- Top cover of a hotel robot, with its touch screen. 2,000 a year.
- Datum: a plane that slopes 12 degrees down toward the door (+x), its origin on the body axis, 921 mm above the floor. Sizes below are in that plane's frame.
- Screen: glass 128 x 210 x 1.5 mm about x = -82, long side across; display 100 x 165 x 6 mm behind it.
- Bracket below: top face at z = -12, 5.8 mm holes at x = -117 and -47, y = ±94.
- Two steel stays: top faces at z = -18, 4.8 mm holes at x = 0 and 20, y = ±182.
- Speakers, 40 mm, face outward at x = -90, y = ±152, z = -39.
- White shells end 48 mm below the datum, at a body radius of 208. At the front (-x) a black visor takes their place under the cap, flared to a radius of about 213.
- Under the +x edge a door turns about the upright body axis: radius 190 to 193, top 879 mm above the floor, with a 45 mm round between side and top.
- A hand lifts that edge with 150 N, about 120 mm beyond the stays. Indoors.

Screen seat, speaker grilles and screw bosses in one shell mean a moulding. PC-ABS takes the handling, and the wall is about 3 mm. It is pulled square to the sloping top, with a slide on each side for a grille of 29 holes, 2.5 mm each.

The screen sits in a raised pod, tilted back 3 degrees from the slope. The glass lies 1.5 mm deep on a ledge at least 13.5 mm wide round a 103 x 168 mm opening. Four cored posts stand on the bracket below, so a press on the screen does not bend the shell. Their 5 mm pins place the cap.

Lifting the edge over the door tips the cap on those posts. If the nearest pair, 57 mm behind the stays, takes it all, the stays hold 150 + 150 x 120 / 57 = 466 N. Four screw bosses share that, 117 N each.

The edge itself has to take the lift too. Lifted in its middle, it spans about 220 mm between the cap's sides: 150 x 220 / 8 = 4,125 N mm with both ends held. If the dish in the top ran out over the door, a strip 60 mm wide with a small lip at the edge would have about 230 mm4, so it would bend some 16 mm and the lip would see 4,125 x 4.3 / 230 = 77 MPa, where PC-ABS yields at about 55. Ribs underneath would not do, as the door leaves them hardly any depth near the edge. So the dish ends at x = 98, and a hollow rim with the same 3 mm wall stands 7 mm above it along the edge, from side to side. The rim alone has about 1,400 mm4, which brings this down to 4,125 x 8.8 / 1,400 = 26 MPa and about 2.6 mm, and nothing comes nearer to the door.

The underside is cut 2.5 mm clear of the door. Two ribs reach down behind the shells beside the opening.

CAD program (CadQuery, mm):

```python
"""Cap."""

import math
import cadquery as cq

WALL = 3
SEAM = 0.3  # half of the gap between two covers
DRAFT = 0.6
FAR = 300  # beyond every cover
BODY_R = 208
LAP_R = BODY_R - WALL - SEAM
LAP_H = 5
CAP_TAB_X = 119
CAP_Z, CAP_SLOPE, CAP_BAND = 921, 12, 48
CAP_ROWS = [(-85, -209, 231, 210), (-48, -208, 223, 209), (-28, -207, 217, 207), (-14, -205, 208, 201), (-4, -201, 197, 193), (0, -196, 189, 187)]  # height, front, rear, half width
DISH_ROWS = [(-7, -170, 163, 161), (-5, -181, 174, 172), (1, -191, 184, 182)]
DISH_END = 98  # from here a hollow rim stiffens the edge over the door
BROW_TOP, BROW_FOOT, BROW_R, EAR_Z = (124, 1), (167, -100), 24, 831
POD_X, POD_L, POD_W, POD_H, POD_R, POD_FLARE, POD_TILT = -82, 140, 222, 9, 18, 7, 3
GLASS_L, GLASS_W, GLASS_T, GLASS_R = 128, 210, 1.5, 12
LCD_L = 100
LCD_W = 165
GRILLE_X, GRILLE_Z, GRILLE_PITCH, GRILLE_D = -90, -32, 5, 2.5
CHEEK_X, CHEEK_R, CHEEK_END = 133, 38, (146, 790)
DOOR_Z, DOOR_TOP, DOOR_R, DOOR_LEAN, DOOR_SHOULDER = 605, 879, 193, 3, 45
RAIL_HOLE_X = 10
MAST_SEAT = -12
CAP_PINS = [(POD_X + x, y) for x in (-35, 35) for y in (-94, 94)]
CAP_STAY_X, CAP_STAY_Y, CAP_STAY_Z = 10, 182, -18  # two stays tie the cap to the frame
CAP_SCREWS = [(CAP_STAY_X + x, y) for y in (-CAP_STAY_Y, CAP_STAY_Y) for x in (-RAIL_HOLE_X, RAIL_HOLE_X)]


def tan(degrees):
    return math.tan(math.radians(degrees))


CAP = cq.Location((0, 0, CAP_Z), (0, 1, 0), CAP_SLOPE)
POD = cq.Location((POD_X, 0, POD_H), (0, 1, 0), -POD_TILT)  # the pod's top, in the cap's frame


def outline(corners):
    """A face through corners (x, y), or (x, y, radius) where the corner is rounded."""
    points = [c[:2] for c in corners]
    sketch = cq.Sketch().polygon([*points, points[0]])
    for x, y, radius in (c for c in corners if len(c) > 2):
        sketch = sketch.vertices(cq.selectors.NearestToPointSelector((x, y, 0))).fillet(radius).reset()
    return sketch


def rounded(length, width, radius):
    """A rectangle with rounded corners."""
    return cq.Sketch().rect(length, width).vertices().fillet(radius).reset()


def across(corners):
    """A side view, drawn along y to both sides."""
    return cq.Workplane("XZ", origin=(0, FAR, 0)).placeSketch(outline(corners)).extrude(2 * FAR)


def peg(at, way, d, length, draft):
    """A round boss or core pin, d across at its start, that widens by its draft."""
    return cq.Solid.makeCone(d / 2, d / 2 + length * tan(draft), length, cq.Vector(*at), cq.Vector(*way))


def band_z(x):
    """The height of the cap's lower edge."""
    return CAP_Z - CAP_BAND / math.cos(math.radians(CAP_SLOPE)) - x * tan(CAP_SLOPE)


def white_zone(lift):
    """All that lies under the line between the white shells and the black cap."""
    corners = [(-FAR, 0), (-FAR, band_z(-FAR)), (CHEEK_X, band_z(CHEEK_X), CHEEK_R), CHEEK_END, (FAR, CHEEK_END[1]), (FAR, 0)]
    return across([(c[0], c[1] + lift, *c[2:]) for c in corners])


def ovals(rows):
    """A loft through ellipses: height, front, rear, half width."""
    wires = [
        cq.Wire.makeEllipse((rear - front) / 2, half, cq.Vector((front + rear) / 2, 0, z), cq.Vector(0, 0, 1), cq.Vector(1, 0, 0))
        for z, front, rear, half in rows
    ]
    return cq.Workplane(obj=cq.Solid.makeLoft(wires))


def dish(inset):
    """The dish in the cap's top. Its end leans 1 in 2 toward the door, and leaves the rim."""
    floor, end = DISH_ROWS[0][0], DISH_END + 1.12 * inset
    hollow = ovals([(z - inset, front - inset / 3, rear + inset / 3, half + inset / 3) for z, front, rear, half in DISH_ROWS])
    return hollow.intersect(across([(-FAR, floor - 10), (end - 5, floor - 10), (end + 10, floor + 20), (-FAR, floor + 20)]))


def cap_body(inset=0.0):
    """The cap with its dished top, its brow over the door and the screen's pod, in the cap's own sloping frame."""
    sink = (1, 0, 0.2, 0.4, 0.7, 1)  # how far each row of the inside lies under that of the outside, in walls
    rows = [
        (z - inset * k, front + inset * side, rear - inset * side, half - inset * side)
        for (z, front, rear, half), k, side in zip(CAP_ROWS, sink, (1, 1, 1, 0.9, 0.7, 0.5))
    ]
    brow = across([
        (-FAR, BROW_FOOT[1]),
        (-FAR, BROW_TOP[1] - inset),
        (BROW_TOP[0] - 0.7 * inset, BROW_TOP[1] - inset, BROW_R - inset),
        (BROW_FOOT[0] - 1.1 * inset, BROW_FOOT[1]),
    ])
    foot, top = [
        rounded(POD_L + 2 * flare, POD_W + 2 * flare, POD_R + flare).moved(place)
        for place, flare in (
            (cq.Location((POD_X, 0, DISH_ROWS[0][0] - 1 - inset)), POD_FLARE - 0.7 * inset),
            (POD * cq.Location((0, 0, -1.35 * inset)), -0.6 * inset),
        )
    ]
    pod = cq.Workplane("XY").placeSketch(foot, top).loft()
    body = ovals(rows).cut(dish(inset)).intersect(brow).union(pod)
    if not inset:
        body = body.edges(">Z").fillet(3)
    return body


def drum_corners(inset):
    """The section of the drum that the door is a sector of."""
    return [(0, DOOR_Z), (DOOR_R - inset, DOOR_Z), (DOOR_R - DOOR_LEAN - inset, DOOR_TOP - inset, DOOR_SHOULDER - inset), (0, DOOR_TOP - inset)]


GRILLE = [(GRILLE_X + GRILLE_PITCH * (k - (6 - abs(row)) / 2), GRILLE_Z + 4.5 * row) for row in range(-2, 3) for k in range(7 - abs(row))]


def cap_trims():
    """What is cut from the cap's underside: the white shells, the tips of its ears, and the door's way."""
    ears = cq.Workplane("XY").box(2 * FAR, 2 * FAR, EAR_Z, centered=(True, True, False))
    drum = (
        cq.Workplane(cq.Plane((0, 0, 0), (-1, 0, 0), (0, 1, 0)))
        .placeSketch(outline(drum_corners(-2.5)))
        .revolve(360, (0, 0, 0), (0, 1, 0))
    )
    return [cq.Workplane(obj=solid.val().moved(CAP.inverse)) for solid in (white_zone(SEAM), ears, drum)]


def cap_tabs():
    """Two ribs that reach down behind the white shells beside the door opening"""
    x = (CAP * cq.Location((CAP_TAB_X + 1, 0, -CAP_BAND))).toTuple()[0][0]
    y = math.sqrt(LAP_R**2 - x**2)
    tip, top = -CAP_BAND - LAP_H - 2, DISH_ROWS[0][0] - WALL - 2
    tab = (
        cq.Workplane("YZ", origin=(CAP_TAB_X - 2, 0, 0))
        .polyline([(y - 10, top), (y - 9, tip), (y - 1, tip), (y, -CAP_BAND), (y + 5, 1 - CAP_BAND), (y + 5, top)])
        .close()
        .extrude(4)
        .intersect(across([(CAP_TAB_X - 0.7, tip), (CAP_TAB_X + 0.7, tip), (CAP_TAB_X + 1.2, top), (CAP_TAB_X - 1.2, top)]))
        .intersect(cap_body(WALL / 2))
    )
    return tab.mirror("XZ", union=True)


cap = cap_body().cut(cap_body(WALL))
for trim in cap_trims():
    cap = cap.cut(trim)
cap = cap.union(cap_tabs())

for at in CAP_PINS:  # cored posts under the glass, pinned to the bracket
    height = POD_H + (at[0] - POD_X) * tan(POD_TILT) - MAST_SEAT - 2.5
    cap = cap.union(peg((*at, MAST_SEAT), (0, 0, 1), 12.5, height, 1))
    cap = cap.cut(peg((*at, MAST_SEAT + 2.5), (0, 0, 1), 8.4, 30, 1))
    cap = cap.union(peg((*at, MAST_SEAT), (0, 0, -1), 5, 4, -8))

for at in CAP_SCREWS:  # bosses for the stays
    cap = cap.union(peg((*at, CAP_STAY_Z), (0, 0, 1), 8.4, SEAM - WALL - CAP_STAY_Z, DRAFT))
    cap = cap.cut(peg((*at, CAP_STAY_Z), (0, 0, 1), 3.5, 13, -DRAFT))

glass = cq.Workplane(cq.Plane(POD)).placeSketch(rounded(GLASS_L + 2, GLASS_W + 2, GLASS_R + 1)).extrude(-GLASS_T)
lcd = cq.Workplane("XY", origin=(POD_X, 0, POD_H)).box(LCD_L + 3, LCD_W + 3, 2 * POD_H).edges("|Z").fillet(2)
grille = cq.Workplane("XZ", origin=(0, FAR, 0)).pushPoints(GRILLE).circle(GRILLE_D / 2).extrude(2 * FAR)
cap = cap.cut(glass).cut(lcd).cut(grille)

result = cap
```
